A mower's disc turns at 2,400 rpm, in either direction, and carries three of these cutters, which swing freely on pivots 85 mm from its centre and must cut a circle 220 mm wide. Each pivot is a screw with a neck 5.7 mm in diameter and 1.2 mm long, between the disc's face and the screw's head. The cutter must give way under the disc, 96 mm in radius, when it hits a stone; it works in wet grass and is replaced by the owner, and the first fit alone takes 180,000 a year.

A light blade does least harm when it hits something and needs little power, so this is a strip of C45 steel, 35 x 18 x 0.6 mm, at about 2.6 g. It is pierced and blanked, then hardened to 54 HRC to hold an edge.

The tip is 25 mm from the pivot, which gives 85 + 25 = 110 mm of radius. The other end is only 10 mm behind it, so spin throws the blade outward with 0.0026 x 251² x 0.093 = 15 N. Beside the hole that is about 2.5 MPa. When struck, it swings back under the disc. On the way, a rounded corner of its other end reaches 85 + 13 = 98 mm, 2 mm beyond the disc's edge, which I accept.

Both long edges are ground at 20°, because the disc turns both ways. The 6 mm hole has 0.3 mm of play on the neck, and the blade fills half the neck's length, so grass juice and grit don't jam it.

The model, in OpenSCAD:

```openscad
// Blade. About its pivot; both long edges are ground.

$fn = 96;

SWATH = 220;
BLADE = [35, 18, 0.6];
BLADE_R = 85;
BLADE_HOLE = 6;
BEVEL = 20;

CORNER_R = 1;
eps = 0.01;

width = BLADE[1];
thick = BLADE[2];

module rectangle(x0, x1, y0, y1, r) {
    hull()
        for (x = [x0 + r, x1 - r], y = [y0 + r, y1 - r])
            translate([x, y]) circle(r);
}

// outlines in (y, z), heights along +x
module along_x(length) {
    rotate([90, 0, 90])
        linear_extrude(length, center = true)
            children();
}

module blade_outline() {
    tip = SWATH / 2 - BLADE_R;
    rectangle(tip - BLADE[0], tip, -width / 2, width / 2, CORNER_R);
}

module ground_section() {
    top = width / 2 - 1 / tan(BEVEL);
    polygon([[-width / 2, 0], [width / 2, 0], [top, 1], [-top, 1]]);
}

module blade() {
    intersection() {
        difference() {
            linear_extrude(thick) blade_outline();
            translate([0, 0, -eps])
                cylinder(h = thick + 2 * eps, r = BLADE_HOLE / 2);
        }
        along_x(2 * BLADE[0]) ground_section();
    }
}

blade();
```
